This shaft is the hinge of a powered knee and also drives the knee's angle sensor. Distances are from the leg's middle, positive toward the sensor.

- Two thigh plates turn with the shaft. Their 12 mm bores span 31 to 36 mm and -31 to -36 mm.
- At -36 mm the second plate has a recess 3 mm deep and 27 mm across, with an M3 thread 9.5 mm off the axis. Nothing may stand more than 1 mm out of the recess.
- Two fixed shank plates carry lined bronze bushes of 12 mm bore, centred near 27 mm on each side.
- The sensor's fixed holder has a 6 mm bore from 39.5 to 41 mm, to be centred by the shaft. The sensor's rotor follows, from 41 to 46 mm: 4 mm bore, with a flat 1.5 mm off centre.
- The thigh floats 0.2 mm each way, and this must never load the sensor.
- Load: 3.2 kN, shared by both sides. Range 120 degrees. Three a year.

One turned shaft does both jobs. The journal is 11.96 mm across, in 42CrMo4 hardened to 46 HRC and ground, so the bushes run on a hard, smooth surface. Right beside the head, a groove 2 mm wide and 0.3 mm deep lets the grinding wheel run out. Without it the journal meets the head in a square corner, which a wheel cannot cut clean, and the plate's bore leaves only 0.02 mm a side for what stays there, so the head may not seat. The groove leaves 3 mm of journal in that plate's bore, which 1.6 kN presses with about 45 MPa; nothing slides there.

A head 26 mm across and 2 mm thick lies inside the plate's recess. An M3 screw through it makes the shaft turn with the thigh, so all the motion stays in the bushes. The screw's button head stands 0.65 mm out of the recess.

At the sensor end a 5.9 mm pilot centres the holder. It stops at 40.5 mm, 0.5 mm short of the sensor, so the 0.2 mm of float cannot reach it. A 3.96 mm stub with a flat then turns the rotor.

Each side takes 1.6 kN about 6 mm from its bush, or 10 Nm. Even with a 7 mm bore, 59 mm deep from the head, that bends the shaft to only about 67 MPa, and the bore saves about 18 g.

The model, in build123d:

```python
"""Knee axle. z runs from the leg's middle toward the potentiometer."""

from build123d import *

CLEAR = {2: 2.4, 2.5: 2.9, 3: 3.4, 4: 4.5, 5: 5.5, 6: 6.6, 10: 11}
RUN = 0.04
LEAD = 0.4
AXLE_D = 12
STUB_D = 4
STUB_FLAT = 1.5
POT_T = 5
POT_PILOT = 6  # the knee axle centres the potentiometer's holder in this bore
POT_GAP = 0.5
CRANK_OUT = 39
CRANK_POCKET = 3
KEEPER_R, AXLE_HEAD, AXLE_BORE = 9.5, (26, 2), (7, 59)
AXLE_GROOVE = (2, 0.3)  # width and depth of the grinding wheel's run-out beside the head
POT_Y = -41


def at(x, y, z, normal=(0, 0, 1)):
    """Place of a hole or a screw, whose head looks along the normal."""
    return Plane((x, y, z), z_dir=normal).location


DOWN = (0, 0, -1)
HANGING = (Align.CENTER, Align.CENTER, Align.MAX)


def half(*points):
    """Half section (radius, z) of a round piece."""
    with BuildSketch(Plane.XZ) as sketch:
        Polygon(*points, align=None)
    return sketch.sketch


def drilled(d, depth, lead=0):
    """A hole below each active location, with a lead-in chamfer."""
    Cylinder(d / 2, depth, align=HANGING, mode=Mode.SUBTRACT)
    if lead:
        Cone(d / 2, d / 2 + lead, lead, align=HANGING, mode=Mode.SUBTRACT)


def keyed_stub(start, end):
    """The flat that turns a potentiometer's rotor."""
    with Locations((STUB_FLAT, 0, start + 0.5)):
        Box(STUB_D, STUB_D, end - start, align=(Align.MIN, Align.CENTER, Align.MIN), mode=Mode.SUBTRACT)


r, s, (head, head_t), end = (AXLE_D - RUN) / 2, (STUB_D - RUN) / 2, AXLE_HEAD, -POT_Y + POT_T
pilot, pilot_end, neck = (POT_PILOT - 0.1) / 2, -POT_Y - POT_GAP, CRANK_POCKET - CRANK_OUT
groove, groove_t = AXLE_GROOVE
with BuildPart() as part:
    revolve(half((0, neck - head_t), (head / 2 - LEAD, neck - head_t), (head / 2, neck - head_t + LEAD), (head / 2, neck), (r - groove_t, neck), (r - groove_t, neck + groove), (r, neck + groove),
                 (r, CRANK_OUT - 1), (r - 1, CRANK_OUT), (pilot, CRANK_OUT), (pilot, pilot_end - 0.3), (pilot - 0.3, pilot_end), (s, pilot_end), (s, end - LEAD), (s - LEAD, end), (0, end)), Axis.Z)
    keyed_stub(pilot_end - 0.5, end)
    with Locations(at(-KEEPER_R, 0, neck)):
        drilled(CLEAR[3], head_t)
    with Locations(at(0, 0, neck - head_t, DOWN)):
        drilled(*AXLE_BORE)

result = part.part
```
